Design the sprung pin that carries charging current from the dock to a steel plate on the mower's nose. We need 40,000 a year.

Measure from the mouth of its plastic sleeve. The bore is 10.4 mm there and tapers to 8.4 mm at 108 mm deep. A 6.2 mm bore follows, to the inner wall face at 112.5 mm. The coil spring, 8 mm outside and 6.6 mm inside, sits on the step at 108 mm and must be 99 mm long when charging.

The tip stands 11 mm proud when free and 8 mm when charging, and can be pushed flush. Behind the wall, an M4 screw holds a ring terminal and a 12 mm washer, which stops the forward stroke. The pin must be held from the front while that screw is tightened.

It carries up to 5 A at 36 V and about 6 N, outdoors, in rain.

The pin must slide, conduct and survive rain without a coating that the plate would rub off, so I choose stainless steel 304. Cold heading suits 40,000 a year: the 6 mm shank is extruded from thicker wire, and little metal is cut.

The length follows from the free position: 11 mm proud plus 112.5 mm to the wall is 123.5 mm. I make it 123.6 mm, so the washer stops it there.

The head is 9.8 mm across and 17 mm long. When charging, 8 mm of it stands out and 9 mm stays in the sleeve, which leaves the spring its 99 mm. The shoulder from 6 to 9.8 mm gives the spring its seat. The shank has 0.2 mm of play in the rear bore.

The front 6 mm is a hexagon, 8 mm across flats, for a spanner. It is formed in the die. The tail is tapped M4, 8 mm deep, which leaves 1 mm of wall round the thread. A bevel at the tip leads it onto the plate.

CAD program (FreeCAD, mm):

```python
"""Charging pin. z = 0 is its tip, not the sleeve's mouth, and it runs toward -z; its tail is tapped for the lead's screw."""

import math
import FreeCAD as App
import Part
from FreeCAD import Vector


def hexagon(flats, z):
    radius = flats / math.sqrt(3)
    return [Vector(radius * math.cos(math.radians(a)), radius * math.sin(math.radians(a)), z) for a in range(0, 360, 60)]


CONTACT_PIN = 123.6
CONTACT_FLATS = (8, 6)


def turned(profile):
    """A profile (radius, z) turned about the z axis."""
    points = [Vector(r, 0, z) for r, z in profile]
    face = Part.Face(Part.makePolygon(points + points[:1]))
    return face.revolve(Vector(0, 0, 0), Vector(0, 0, 1), 360)


def tapped_hole(d, drill, mouth, deep):
    """A blind thread along z, with the drill's run-on and point."""
    return turned([(r, mouth + z) for r, z in ((0, -1), (d / 2, -1), (d / 2, deep), (drill / 2, deep), (drill / 2, deep + 3), (0, deep + 3 + 0.3 * drill))])


CONTACT_PROFILE = [(0, -CONTACT_PIN), (2.8, -CONTACT_PIN), (3, 0.2 - CONTACT_PIN), (3, -17), (4.9, -17), (4.9, -1.4), (3.5, 0), (0, 0)]

flats, length = CONTACT_FLATS
pin = turned(CONTACT_PROFILE)

corners = hexagon(flats, -length - 1)
key = Part.Face(Part.makePolygon(corners + corners[:1])).extrude(Vector(0, 0, length + 3))
around = Part.makeCylinder(6, length + 1, Vector(0, 0, -length)).cut(key)

pin = pin.cut(around).cut(tapped_hole(4, 3.3, -CONTACT_PIN, 8))

result = pin.removeSplitter()
Part.show(result)
```
